Design the glossy black cover on top of a window cleaning robot. Users lean on it with a flat hand, and it is the face that sells the product.

Datum: the flat ABS deck that it lies on, and the loudspeaker's axis.

- A bright trim surrounds it. The trim's inner wall is a stadium of radius 36.8 mm about centres at y = 52 and y = -62. At its foot a flange 0.9 mm thick reaches inward to radius 35.3. The panel is glued to the deck and keeps the trim down.
- The trim's top is 2 mm above the deck, and the panel is flush with it.
- The loudspeaker sits under a 16.8 mm opening in the deck at the origin and must be heard.
- A 16.5 mm button comes up through the panel at y = 59. A wider flange below keeps it captive.
- The deck has a free 6 mm hole at y = -20.
- Load: 150 N in the middle.
- 50,000 a year.

The hand's load falls just where the deck is open for the loudspeaker. Spread over that 16.8 mm, 150 N gives 15 MPa in a 2 mm sheet, and up to three times that beside a hole. Polycarbonate yields at about 60 MPa and moulds with a gloss, so it needs no paint.

The plate is 2 mm thick with a radius of 35.2 at its ends, which clears the trim's flange by 0.1. Above that flange a lip steps out to radius 36.7 and traps the trim.

Sound passes through 19 holes: one of 2 mm, six of 1.6 and twelve of 1.1, within about 13 mm. The outer ones still have 2 mm of plastic between them.

The button's hole is 17.3 mm, 0.4 clear all round, with a countersunk edge. The mould feeds the panel's back over the deck's free hole, so no gate mark shows or lifts it.

CAD program (build123d, mm):

```python
"""Top panel."""

import math
from build123d import *

WALL = 2
DRAFT = 1
PANEL_R, PANEL_FRONT, PANEL_REAR = 38.7, 52, -62
TRIM_W, TRIM_FLANGE, TRIM_FLANGE_T = 1.9, 1.5, 0.9
GRILLE = [(0, 1, 2), (3.1, 6, 1.6), (6, 12, 1.1)]  # radius, count, hole
BUTTON_Y, BUTTON_D = 59, 16.5


def slope(degrees):
    return math.tan(math.radians(degrees))


def tapered(outline, root, tip, draft=DRAFT, inset=0):
    """The outline, a function of its inset, drawn from root to tip with draft."""
    ends = [(root, inset), (tip, inset + abs(tip - root) * slope(draft))]
    return Solid.make_loft([outline(i).face().outer_wire().moved(Pos(0, 0, z)) for z, i in ends], ruled=True)


def stadium(r, front, rear):
    with BuildSketch() as outline:
        with Locations((0, (front + rear) / 2)):
            SlotCenterToCenter(front - rear, 2 * r, rotation=90)
    return outline.sketch


def panel_outline(inset):
    return stadium(PANEL_R - inset, PANEL_FRONT, PANEL_REAR)


with BuildPart() as panel:
    extrude(panel_outline(TRIM_W + TRIM_FLANGE + 0.1), WALL)
    add(tapered(panel_outline, WALL, TRIM_FLANGE_T + 0.05, 0, TRIM_W + 0.1))  # the lip traps the trim
    for r, count, d in GRILLE:
        with PolarLocations(r, count):
            Hole(d / 2)
    with Locations((0, BUTTON_Y, WALL)):
        CounterSinkHole(BUTTON_D / 2 + 0.4, BUTTON_D / 2 + 0.9, counter_sink_angle=90)

result = panel.part
```
